- Stiffens a 3 mm steel hatch in the top of a robot and forms the finger well below its hand slot.
- Datum: the hatch's underside, at the centre of the hand slot.
- The slot is 120 mm long and 35 mm wide, with its length along the rib.
- The hatch rests on beams whose edges lie 294 mm to each side along the rib.
- A lifting eye can stand 47 mm below the hatch.
- Load: a fitter's foot, 1 kN at mid-span. No payload.
- One person lifts the hatch, so mass counts.
- Dry, dusty hall air; painted with the hatch.
- 480 are needed a year.

A channel does both jobs: its two sides stiffen the plate and its floor closes the hand slot from below. It is 2 mm DC01, laser-cut and bent twice, and is welded to the hatch by its two upper edges. Each weighs about 1.5 kg.

The channel is 100 mm wide outside, so the 35 mm slot lies well between its sides. It is 35 mm deep, which leaves 33 mm for the fingers inside and 12 mm over the lifting eye.

At 570 mm long it drops between the beams with 9 mm to spare at each end. A foot at mid-span gives 1 kN x 588 mm / 4 = 147 N m. The channel alone, with a section modulus of about 1,350 mm³, would see 109 MPa; the hatch plate above it lowers that.

The model, in build123d:

```python
"""Hatch rib."""

from build123d import *

SHEET, BEND_R = 2, 2
HATCH_RIB = (100, 35)
RIB_L = {"outer": 570, "inner": 400}


def folded(plane, points, thickness, radius):
    """The section of a bent sheet, from its middle line and inside radius."""
    with BuildSketch(plane) as section:
        with BuildLine():
            FilletPolyline(*points, radius=radius + thickness / 2)
        trace(line_width=thickness)
    return section.sketch


length = RIB_L["outer"]

side, floor = (HATCH_RIB[0] - SHEET) / 2, SHEET / 2 - HATCH_RIB[1]
with BuildPart() as rib:
    extrude(folded(Plane.YZ, [(-side, 0), (-side, floor), (side, floor), (side, 0)], SHEET, BEND_R), length / 2, both=True)

result = rib.part
```
